Inside a knee sleeve sits a soft ring that surrounds the kneecap, and this piece covers it and keeps it in place against the cloth. The ring is centred 150 mm above the sleeve's lower edge, where the cloth's inside radius is 48.5 mm (45 mm at a height of 90, 51 mm at 200). It measures 72 mm outside and 36 mm inside, is 5.5 mm thick on a 54 mm circle and thins to 1 mm at both edges. The kneecap must still find the hollow in the middle. The piece rubs on skin whenever the sleeve is pulled on, bends with the knee, and is hand-washed. Yearly need: 20,000.

What touches the knee here should feel like the rest of the sleeve, so I choose a soft knit, 0.5 mm thick. Stretched flat across the ring, it would bridge the hollow and press on the kneecap. I therefore heat-set it over a form that has the ring's shape: the cloth comes off the sleeve, goes over the dome, and drops back to the sleeve inside the ring.

It meets the sleeve 2 mm beyond the ring's outer edge and 2 mm inside its inner edge, which spreads each 1 mm step into a short slope.

The blank is trimmed to a rectangle, 70 mm across as seen from the front and 82 mm up the leg. That leaves about 3 mm lying flat on the sleeve at the narrowest points, and much more in the corners. The seam runs in that margin, clear of the ring, and shuts the ring in all round.

CAD program (CadQuery, mm):

```python
"""Liner."""

import math
import cadquery as cq

LENGTH = 316
CUFF_Z = 301
BAND_TOP = 57
LEG = [(0, 44), (BAND_TOP, 44), (90, 47), (150, 50.5), (200, 53), (260, 57.5), (CUFF_Z, 59), (LENGTH, 59)]  # z, outer radius
KNEE_Z = 150
KNIT = 2
TAPE = 0.5
GEL = [(36, 1), (33.5, 3.4), (30.5, 5), (27, 5.5), (23.5, 5), (20.5, 3.4), (18, 1)]  # kneecap ring: radius, thickness
LINER_W, LINER_H = 70, 82
RING_POINTS = 56


def radius(z):
    """The sleeve's outer radius: a smooth curve through LEG that never overshoots."""
    z = min(max(z, 0), LENGTH - 1e-9)
    rates = [(b[1] - a[1]) / (b[0] - a[0]) for a, b in zip(LEG, LEG[1:])]
    slopes = [0, *(2 * p * q / (p + q) if p * q > 0 else 0 for p, q in zip(rates, rates[1:])), 0]
    k = sum(row[0] <= z for row in LEG) - 1
    (z0, r0), (z1, r1) = LEG[k], LEG[k + 1]
    t, h = (z - z0) / (z1 - z0), z1 - z0
    return (1 + 2 * t) * (1 - t) ** 2 * r0 + t * (1 - t) ** 2 * h * slopes[k] + t * t * (3 - 2 * t) * r1 + t * t * (t - 1) * h * slopes[k + 1]


def spot(u, z, h=0):
    """The point h above the sleeve at (u, z)."""
    turn, r = u / radius(z), radius(z) + h
    return cq.Vector(r * math.sin(turn), -r * math.cos(turn), z)


def loop(points):
    """A smooth closed wire through the points."""
    return cq.Wire.assembleEdges([cq.Edge.makeSpline(points, periodic=True, parameters=list(range(len(points) + 1)))])


def skinned(bands, caps=()):
    """The solid whose faces are lofted through each band of contours; caps are flat contours to close."""
    lofts = [cq.Solid.makeLoft([loop(c) for c in band]) for band in bands]
    faces = [face for loft in lofts for face in loft.Faces() if face.geomType() != "PLANE"]
    faces += [cq.Face.makeFromWires(loop(c)) for c in caps]
    return cq.Solid.makeSolid(cq.Shell.makeShell(faces)).fix()


def ply(outer, inner):
    """A thin piece between two faces, each a list of bands from its edge to its flat middle."""
    return skinned([[outer[0][0], inner[0][0]], *outer, *inner], [outer[-1][-1], inner[-1][-1]])


def knee_ring(r, h):
    """A circle of radius r about the kneecap, h above the sleeve."""
    turns = [2 * math.pi * k / RING_POINTS for k in range(RING_POINTS)]
    return [spot(r * math.cos(t), KNEE_Z + r * math.sin(t), h) for t in turns]


def liner_face(lift):
    """The liner, lift in from its back: on the knit, over the gel ring, and on the knit again."""
    ring = lambda r, t=0: knee_ring(r, -KNIT - t - lift)
    outer, inner = GEL[0][0] + 2, GEL[-1][0] - 2
    middle = [cq.Vector(p.x, -radius(KNEE_Z) + KNIT + lift + 0.1, p.z) for p in ring(1)]
    return [[ring(outer + 5 * k) for k in range(6, -1, -1)], [ring(outer), ring(*GEL[0])], [ring(*row) for row in GEL], [ring(*GEL[-1]), ring(inner)], [ring(inner), ring(12), ring(6), middle]]


cloth = ply(liner_face(0), liner_face(TAPE))
window = cq.Workplane("XY", origin=(0, -radius(KNEE_Z), KNEE_Z)).box(LINER_W, 2 * radius(KNEE_Z), LINER_H)
liner = cq.Workplane(obj=cloth).intersect(window)

result = liner
```
